This piece joins a drone's 38 mm arm tube to its folding hinge. Take x outward from the joint face and z up from the tube's axis. The body's block has a flat face at x = 0, up to z = 19.5. A 6 mm pivot lies at x = 7, z = −28, in a fork 22.1 mm wide, whose cheeks reach up to z = −21 and out to x = 14, with two bushes of 8 mm outside diameter and 12 × 1 mm flanges. After 85° of downward fold the arm must stop on a block face 7 mm from the pivot. The tube starts at x = 10 and has a 3.2 mm hole in each side at x = 38, z = 0; leads run through it. A latch 14 mm wide turns on a 5 mm pin at x = 20, z = 29; its 8 mm spring stands at x = 36 on a floor at z = 21. Rotor lift is 95 N at x = 466. Outdoors, wet; 800 a year.

Lift turns the arm upward with 95 N × 459 mm = 43.6 N m about the pivot. I stop it as high as the block allows: a land from z = 15.5 upward, at least 43.5 mm above the pivot, takes about 1.0 kN. Below the land the face stands back 0.2 mm, so that it can't touch first and hold the arm short of its latch.

The shape has lugs on several sides, so I mill it from 6061-T6. The tube sits 58 mm deep in a barrel with a 2.9 mm wall. A 1.5 mm saw slit opens the outer 30 mm or so, where two M4 screws pinch it, and two M3 screws at the sides key the tube.

The leads bend over the inner mouth of the 28 mm bore each time the arm folds, and a sharp edge there can chafe them. So it has a 1 mm radius all round, which ends at z = 15, 0.5 mm below the land.

The lug is 20 mm wide, which leaves 0.1 mm beside the bush flanges. A heel 7 mm outboard of the pivot meets the block at 85°. On top, two ears with a 14.3 mm slot hold the latch.

The model, in CadQuery:

```python
"""Hinge sleeve."""

import math
import cadquery as cq

CLEAR = {3: 3.4, 4: 4.5, 5: 5.5}
LEAD_IN = 0.5
PRESS = 0.02
ARM_Z = 480
PLATE_T = 2.5
BELLY_Z = 442.5
FLOOR_Z = BELLY_Z + PLATE_T
BLOCK_BOTTOM = FLOOR_Z - ARM_Z
PIVOT_X = 7
PIVOT_Z = -28
LUG_R = 7
LUG_W = 20
LUG_PLAY = 0.2
BUSH_D = 8
LATCH_X = 20
LATCH_Z = 29
PIN_D = 5
EAR_R = 6
SLEEVE_L, SLEEVE_R, SLEEVE_W, SLEEVE_TOP, SLEEVE_FLAT, SLEEVE_FLANGE = 68, 22, 45, 23, 26, 14
SLEEVE_SEAT, SLEEVE_BORE, SLEEVE_KEY_X, KEY_FLAT = 10, 28, 38, 7
LAND_Z = 15.5  # the open arm stops on the sleeve's face above this height, far from the pivot
MOUTH_R = 1  # the leads bend over the bore's mouth as the arm folds; the round ends below the land
HEEL_L, HEEL_Z, KEEL_NOTCH_X, KEEL_NOTCH_L, KEEL_NOTCH_Z = 7, -41, 31, 18, -23
SLIT, SLIT_SAW, SLIT_X, SLIT_Z, PINCH_X, PINCH_Z = 1.5, 56, 51, -44, (46, 60), -28
LATCH_W, LATCH_EARS, LATCH_PLAY = 14, 24, 0.3
SPRING_X = 16
SPRING_SEAT = 2
SPRING_POCKET = 8.5
TUBE_D = 38
TUBE_SEAT = TUBE_D + 0.15  # the tube is bought to size; the clamps close the play


def polar(radius, angle):
    return radius * math.cos(math.radians(angle)), radius * math.sin(math.radians(angle))


def tangent_point(radius, point, side):
    """Where a line from the point touches a circle about the origin."""
    return polar(radius, math.degrees(math.atan2(point[1], point[0]) + side * math.acos(radius / math.hypot(*point))))


lug_r = LUG_R - LUG_PLAY
keel = PIVOT_Z - lug_r
flange_bottom = PIVOT_Z + LUG_R + 0.5
shoulder = tangent_point(SLEEVE_R, (SLEEVE_FLAT / 2, SLEEVE_TOP), -1)
# a flat on each side of the barrel, thick enough for a key screw's thread
ridge_y, ridge_z = tangent_point(SLEEVE_R, (SLEEVE_W / 2, KEY_FLAT / 2), 1)
web_top = -math.sqrt(SLEEVE_R**2 - (LUG_W / 2) ** 2)

barrel = (
    cq.Workplane("YZ", origin=(SLEEVE_FLANGE, 0, 0))
    .moveTo(0, SLEEVE_TOP)
    .lineTo(SLEEVE_FLAT / 2, SLEEVE_TOP)
    .lineTo(*shoulder)
    .tangentArcPoint((ridge_y, ridge_z), relative=False)
    .lineTo(SLEEVE_W / 2, KEY_FLAT / 2)
    .lineTo(SLEEVE_W / 2, -KEY_FLAT / 2)
    .lineTo(ridge_y, -ridge_z)
    .tangentArcPoint((LUG_W / 2, web_top), relative=False)
    .lineTo(LUG_W / 2, keel)
    .lineTo(0, keel)
    .mirrorY()
    .extrude(SLEEVE_L - SLEEVE_FLANGE)
    .edges("|X")
    .edges(cq.selectors.BoxSelector((SLEEVE_FLANGE, -LUG_W / 2 - 1, keel + 1), (SLEEVE_L, LUG_W / 2 + 1, 0)))
    .fillet(6.5)
)

flange = (
    cq.Workplane("XY", origin=(SLEEVE_FLANGE / 2, 0, (SLEEVE_TOP + flange_bottom) / 2))
    .box(SLEEVE_FLANGE, SLEEVE_W, SLEEVE_TOP - flange_bottom)
    .edges("|X")
    .fillet(4)
)
# under the land the face stands back, level with the lug
setback = cq.Workplane("XY", origin=(0, 0, flange_bottom)).box(
    LUG_PLAY, SLEEVE_W, LAND_Z - flange_bottom, centered=(False, True, False)
)

# lug, and the heel that stops the fold under the block
heel = PIVOT_X + PIVOT_Z - BLOCK_BOTTOM
lug = (
    cq.Workplane("XZ")
    .moveTo(PIVOT_X - lug_r, flange_bottom)
    .lineTo(PIVOT_X - lug_r, PIVOT_Z)
    .tangentArcPoint((PIVOT_X, keel), relative=False)
    .lineTo(heel, keel)
    .lineTo(heel, HEEL_Z)
    .lineTo(heel + HEEL_L, HEEL_Z)
    .lineTo(heel + HEEL_L, flange_bottom)
    .close()
    .extrude(LUG_W / 2, both=True)
)

ears = (
    cq.Workplane("XZ")
    .moveTo(LATCH_X - EAR_R, SLEEVE_TOP)
    .lineTo(LATCH_X - EAR_R, LATCH_Z)
    .threePointArc((LATCH_X, LATCH_Z + EAR_R), (LATCH_X + EAR_R, LATCH_Z))
    .lineTo(LATCH_X + EAR_R, SLEEVE_TOP)
    .close()
    .extrude(LATCH_EARS / 2, both=True)
)
latch_gap = cq.Workplane("XY", origin=(LATCH_X, 0, SLEEVE_TOP)).box(
    20, LATCH_W + LATCH_PLAY, 20, centered=(True, True, False)
)

bore = (
    cq.Workplane("XY")
    .polyline([
        (0, 0),
        (0, SLEEVE_BORE / 2),
        (SLEEVE_SEAT, SLEEVE_BORE / 2),
        (SLEEVE_SEAT, TUBE_SEAT / 2),
        (SLEEVE_L - LEAD_IN, TUBE_SEAT / 2),
        (SLEEVE_L, TUBE_SEAT / 2 + LEAD_IN),
        (SLEEVE_L, 0),
    ])
    .close()
    .revolve(360, (0, 0, 0), (1, 0, 0))
)

sleeve = barrel.union(flange).cut(setback).union(lug).union(ears).cut(latch_gap).cut(bore)
mouth = SLEEVE_BORE / 2 + 0.5
sleeve = sleeve.edges(
    cq.selectors.BoxSelector((-1, -mouth, -mouth), (1, mouth, mouth), boundingbox=True)
).fillet(MOUTH_R)

# the keel is cut away between heel and pinch screws
keel_notch = (
    cq.Workplane("XY", origin=(KEEL_NOTCH_X, 0, KEEL_NOTCH_Z + keel / 2))
    .box(KEEL_NOTCH_L, SLEEVE_W, -keel)
    .edges("|Y")
    .fillet(5.5)
)
# the slitting saw's path
slit = (
    cq.Workplane("XZ", origin=(SLIT_X + SLEEVE_L / 2, 0, SLIT_Z))
    .slot2D(SLEEVE_L + SLIT_SAW, SLIT_SAW)
    .extrude(SLIT / 2, both=True)
)
sleeve = sleeve.cut(keel_notch).cut(slit)

for x, z, diameter in (
    (PIVOT_X, PIVOT_Z, BUSH_D),
    (LATCH_X, LATCH_Z, PIN_D - PRESS),
    (SLEEVE_KEY_X, 0, 3),
    *[(x, PINCH_Z, 4) for x in PINCH_X],
):
    sleeve = sleeve.cut(cq.Workplane("XZ", origin=(x, 0, z)).circle(diameter / 2).extrude(SLEEVE_W, both=True))

pinch_clearance = (
    cq.Workplane("XZ")
    .pushPoints([(x, PINCH_Z) for x in PINCH_X])
    .circle(CLEAR[4] / 2)
    .extrude(-LUG_W / 2)
)
spring_pocket = (
    cq.Workplane("XY", origin=(LATCH_X + SPRING_X, 0, SLEEVE_TOP))
    .circle(SPRING_POCKET / 2)
    .extrude(-SPRING_SEAT)
)

result = sleeve.cut(pinch_clearance).cut(spring_pocket)
```
